The zoom camera sits in a round drum that tilts from -45 to 90 degrees on top of the mast. Its outer end is open and needs a cover.

Take the drum's end face as datum. The drum is 96 mm outside and bored to 78 mm. The end face has three M3 threads, 8 mm deep, evenly spaced on an 87 mm circle. Its outer edge and the bore's mouth are chamfered by 1 mm. The camera stays 17 mm below the face.

The cover carries nothing, but rain must stay out in every position of the tilt, and it should sit true with the drum, since this is the most visible part of the robot. We make 30 robots a year with one such drum each.

To sit true, the cover has to centre itself, because three screws in clearance holes would let it shift. A spigot of 77.8 mm enters the 78 mm bore by 2 mm and leaves 0.1 mm all round. It also puts a step in the way of water that gets past the joint, and stays 15 mm clear of the camera. Of its 2 mm, the chamfer at the bore's mouth takes 1 mm and its own chamfer 0.7 mm; the 0.3 mm left is short, but enough to centre a cover that carries nothing.

The flange is 96 mm across, flush with the drum, and 3 mm thick. Its three 3.4 mm holes lie in the middle of the drum's 9 mm wall, so there is a sealing face on both sides of each screw. Bare metal would let rain creep through between the screws, so the whole face gets a thin coat of flange sealant before the cover goes on, and a fresh one each time it has been off.

Spigot and flange are turned from 6061-T6 and the holes drilled in a jig. The outer edges have small chamfers, so the joint looks even and no sharp rim is left.

The part in FreeCAD (millimetres):

```python
"""Head drum cover."""

from math import cos, radians, sin

import FreeCAD as App
import Part
from FreeCAD import Vector

HEAD_DRUM = dict(d=96, bore=78)
CLEAR = {3: 3.4}


def polar(r, angle, at=(0, 0)):
    return at[0] + r * cos(radians(angle)), at[1] + r * sin(radians(angle))


def ring(pcd, count, start=0, at=(0, 0)):
    return [polar(pcd / 2, start + 360 * k / count, at) for k in range(count)]


def drill(shape, d, centres, a, b):
    return shape.cut([Part.makeCylinder(d / 2, b - a, Vector(x, y, a)) for x, y in centres])


def drum_cover(d, bore):
    flange = Part.makeCylinder(d / 2, 3)
    flange = flange.makeChamfer(1, [e for e in flange.Edges if isinstance(e.Curve, Part.Circle)])

    spigot = Part.makeCylinder((bore - 0.2) / 2, 2, Vector(0, 0, -2))
    spigot = spigot.makeChamfer(0.7, [e for e in spigot.Edges if abs(e.CenterOfMass.z + 2) < 1e-4])

    cover = flange.fuse(spigot).removeSplitter()
    return drill(cover, CLEAR[3], ring((d + bore) / 2, 3, 60), 0, 3)


result = drum_cover(**HEAD_DRUM)
Part.show(result)
```
